Six small shafts in a prosthetic hand need a plain bearing that also takes end thrust: five drive screws and one worm shaft.

- All shafts measure 3.96 mm where they run.
- Each seat is a 6 mm H7 bore in aluminium. A gearhead's nose fills the far end and leaves at least 2.9 mm of depth.
- Between the mouth of the bore and the turning thrust face there is 0.87 mm, of which 0.12 mm must remain as end float.
- The screws' thrust face is a 9 mm collar. The worm's is only 6 mm across, round a 4 mm hole.
- Worst thrust at the worm: 343 N, when its overload clutch slips; 156 N at rated load.
- Speeds: 1,140 rpm at the screws, 190 rpm at the worm. Grease is applied once, at assembly.
- Yearly need: 900.

One bush for both places makes a single batch of 900, turned from bar. Phosphor bronze runs on hardened steel with little grease.

The flange takes the thrust. It is 0.75 mm thick, which is what the 0.87 mm gap leaves after end float, and 7.5 mm in diameter, so it has a 0.75 mm lip to rest on round the bore. The worm's face bears on a ring from 4 to 6 mm, 15.7 mm². There 343 N gives 22 MPa, and the rated thrust 10 MPa.

The barrel is 6.02 mm in diameter, a press fit in the H7 seat, with a 0.3 mm chamfer to start it. Under the flange it is 2.25 mm long, so it stays clear of the gearhead's nose. The bore is made 4 mm and closes by about 0.015 mm when pressed, which leaves the shaft a running clearance.

The part in CadQuery (millimetres):

```python
"""Thrust bush."""

import cadquery as cq

PRESS = 0.02
JOURNAL_D, THRUST_BUSH_L, THRUST_FLANGE = 4, 3, 0.75  # a flanged bronze bush behind the collar takes a push or a knock
NOSE_D = 6


def bush(pin, seat, length, lip, flange):
    return (
        cq.Workplane("XY")
        .circle((seat + PRESS) / 2)
        .extrude(length)
        .faces(">Z")
        .edges()
        .chamfer(0.3)
        .union(cq.Workplane("XY").circle(seat / 2 + lip).extrude(flange))
        .faces(">Z")
        .workplane()
        .hole(pin)
    )


result = bush(JOURNAL_D, NOSE_D, THRUST_BUSH_L, THRUST_FLANGE, THRUST_FLANGE)
```
